A satellite's 1 mm aluminium shear panel, 810 mm wide and 1239 high between two bulkheads, carries 10 kN along its edge at launch and must not buckle; 10 mm of honeycomb is bonded to it, and this part closes the honeycomb's free side. Measured from the lower bulkhead and the panel's middle, screw heads reach 14 mm in from the lower and upper edges and angle clips reach in to ±369 at the sides. Two 15 mm wide heat pipes at ±127 cross the plane below 38 mm, and two more at ±100, fitted from outside after the panel, need free passage from 960 to 1130 mm; 35 are wanted a year.

Alone, the 1 mm panel would buckle at about 1 N/mm, while 10,000 / 810 = 12 N/mm runs through it. A second skin 10 mm away makes it a sandwich. Even 0.4 mm of aluminium raises the simple buckling load to some 300 N/mm, less what the core gives, so a thicker skin would only add mass.

It is 6061-T6 like the panel, so the two grow alike in the heat, and it is cut flat by laser, which also makes the openings.

The sheet is 732 mm wide and starts 17 mm from each bulkhead, which clears the clips by 3 mm and the screw heads too. Two notches, 22 mm wide, rise to 45 mm for the lower heat pipes. Two windows, 24 mm wide from 955 to 1140 mm, let the upper pipes through in one piece. The sheet's own corners and those inside the openings have a 5 mm radius.

CAD program (CadQuery, mm):

```python
"""Shear skin. x = 0 is the panel's middle; y runs up the body, and the lower bulkhead's upper face lies at y = 1955."""

import cadquery as cq

MID_Z = 1935
TOP_Z = 3195
BULKHEAD_T = 20
CLEAT_HIGH = 18
CORE_SKIN = 0.4
CORE_HALF = 366
PIPE = (15, 6)
PIPE_X = 127
PIPE_Z = (1210, 1975, 2500)
COOLER_X = 100
COOLER_Z = (3085, 2965, 2600)
UPPER_Z = (MID_Z + BULKHEAD_T, TOP_Z)
COOLER_WINDOWS = [((x - 12, x + 12), (COOLER_Z[1] - 55, COOLER_Z[0] + 10)) for x in (-COOLER_X, COOLER_X)]


def rounded_plate(xs, ys, thick):
    (x0, x1), (y0, y1) = xs, ys
    return (
        cq.Workplane("XY", origin=((x0 + x1) / 2, (y0 + y1) / 2, 0))
        .rect(x1 - x0, y1 - y0)
        .extrude(thick)
        .edges("|Z")
        .fillet(5)
    )


def sandwich_layer(thick, border, openings):
    """A core or its skin; y is up the body. Each opening is (x0, x1), (y0, y1)."""
    piece = rounded_plate((-CORE_HALF, CORE_HALF), (UPPER_Z[0] + border, UPPER_Z[1] - border), thick)
    for xs, ys in openings:
        piece = piece.cut(rounded_plate(xs, ys, thick))
    return piece


def about(middle, width):
    return middle - width / 2, middle + width / 2


thick = CORE_SKIN

pipes = [(about(x, PIPE[0] + 7), (MID_Z, PIPE_Z[1] + 25)) for x in (-PIPE_X, PIPE_X)]

result = sandwich_layer(thick, CLEAT_HIGH - 1, pipes + COOLER_WINDOWS)
```
